An underwater vehicle's battery pack runs in oil at sea pressure. This is its body, open on one side for a lid. 36 a year.

- Contents: eight cell blocks in a row, each 39 x 112 x 115 mm, with upright edges rounded to 5 mm and terminals 5 mm higher.
- Lid: 379 x 131 mm, with 24 M3 screws on a 373 x 125 border. Its seal runs on a 365 x 117 line and is 2.5 mm wide.
- One end: a rubber oil bladder, 100 mm across and 21 deep, with a rim 107 x 2 to be squeezed. A plate, 124 x 5, covers it with 16 M3 screws on radius 57, and must be flush.
- Side opposite the lid: two handles with M4 screws, 165 mm either side of the middle and 61.5 off the centre line; and a relief valve, 1/2-20 with a 6 mm stem, which opens at 70 kPa.
- Room in the vehicle: 384 x 138 mm.
- The pack weighs 15 kg and is carried by hand. Salt water outside.
- It is filled with oil under vacuum, through a plug in the lid.

Oil balances the sea, so in the water the walls see only the relief valve's 70 kPa. Filling asks more: under full vacuum the air presses on them with 100 kPa. PVC insulates the cells, does not corrode and mills well. A mould would not pay at 36 a year, so each case is cut from a block, 381 x 133 x 135.

The cell room is 324 x 113, with 0.5 mm beside the blocks and 6 at each end of the row. Side walls are 10 mm: held by floor and lid, they bend to about 12 MPa at 100 kPa (0.75 × 0.1 × 127² / 10²), and they still hold the M4 handle screws on their centre line. The floor is 8 mm, and over its span of 113 it bends to 15 MPa (0.75 × 0.1 × 113² / 8²). PVC yields at about 50.

The room lies 18.5 mm off centre, which leaves 47 mm at one end for the bladder. Its bore is 38 deep, and a 12 mm passage joins it to the cells. The rim's seat is 1.6 deep, so the end plate squeezes the 2 mm rim by a fifth.

The relief port is 173.5 mm from the middle. There it opens into the gap beside the last block, and the valve's stem ends inside the floor.

The model, in CadQuery:

```python
"""Pack case."""

import cadquery as cq

PACK_LONG = 381
PACK_WIDE = 133
CASE_HIGH = 135
CASE_FLOOR = 8
CELL_ROOM, CELL_MID = (324, 113), 18.5
LID_BOLT_X = 186.5
LID_BOLT_Y = 62.5
RELIEF_X = 173.5
BLADDER_D, BLADDER_DEEP, END_PLATE_D, END_PLATE_THICK, END_BOLT_R = 100, 38, 124, 5, 57
HANDLE_X = 165
HANDLE_BOLT = 61.5
PORT_THREAD = 12.7
SIDES = (1, -1)


def border(x, y, along, across):
    """Screws round a lid: so many along each side, and so many more across each end."""
    return [(-x + 2 * x * k / (along - 1), j * y) for k in range(along) for j in SIDES] + [
        (i * x, -y + 2 * y * k / (across + 1)) for k in range(1, across + 1) for i in SIDES]


def rounded(length, width, radius, height, z=0, x=0):
    return (
        cq.Workplane("XY", origin=(x, 0, z))
        .box(length, width, height, centered=(True, True, False))
        .edges("|Z")
        .fillet(radius)
    )


LID_SCREWS = border(LID_BOLT_X, LID_BOLT_Y, 10, 2)
BOTTOM = cq.Workplane("XY")
TOP = cq.Workplane("XY", origin=(0, 0, CASE_HIGH))
PACK_END = cq.Workplane(cq.Plane((-PACK_LONG / 2, 0, CASE_HIGH / 2), (0, 1, 0), (-1, 0, 0)))


def make_pack_case():
    case = rounded(PACK_LONG, PACK_WIDE, 3, CASE_HIGH)
    case = case.cut(rounded(*CELL_ROOM, 11, CASE_HIGH, CASE_FLOOR, CELL_MID))
    case = case.copyWorkplane(TOP).pushPoints(LID_SCREWS).circle(3 / 2).cutBlind(-11)

    for d, depth in (
        (END_PLATE_D + 0.4, END_PLATE_THICK),
        (BLADDER_D + 8, END_PLATE_THICK + 1.6),  # squeezes the bladder's rim
        (BLADDER_D, BLADDER_DEEP),
        (12, PACK_LONG / 2),
    ):
        case = case.copyWorkplane(PACK_END).circle(d / 2).cutBlind(-depth)
    case = (
        case.copyWorkplane(PACK_END.workplane(offset=-END_PLATE_THICK))
        .polarArray(END_BOLT_R, 0, 360, 16)
        .circle(3 / 2)
        .cutBlind(-10)
    )

    case = (
        case.copyWorkplane(BOTTOM)
        .rarray(2 * HANDLE_X, 2 * HANDLE_BOLT, 2, 2)
        .circle(4 / 2)
        .cutBlind(14)
    )
    return (
        case.copyWorkplane(BOTTOM)
        .pushPoints([(RELIEF_X, 0)])
        .circle(PORT_THREAD / 2)
        .cutBlind(CASE_FLOOR)
    )


result = make_pack_case()
```
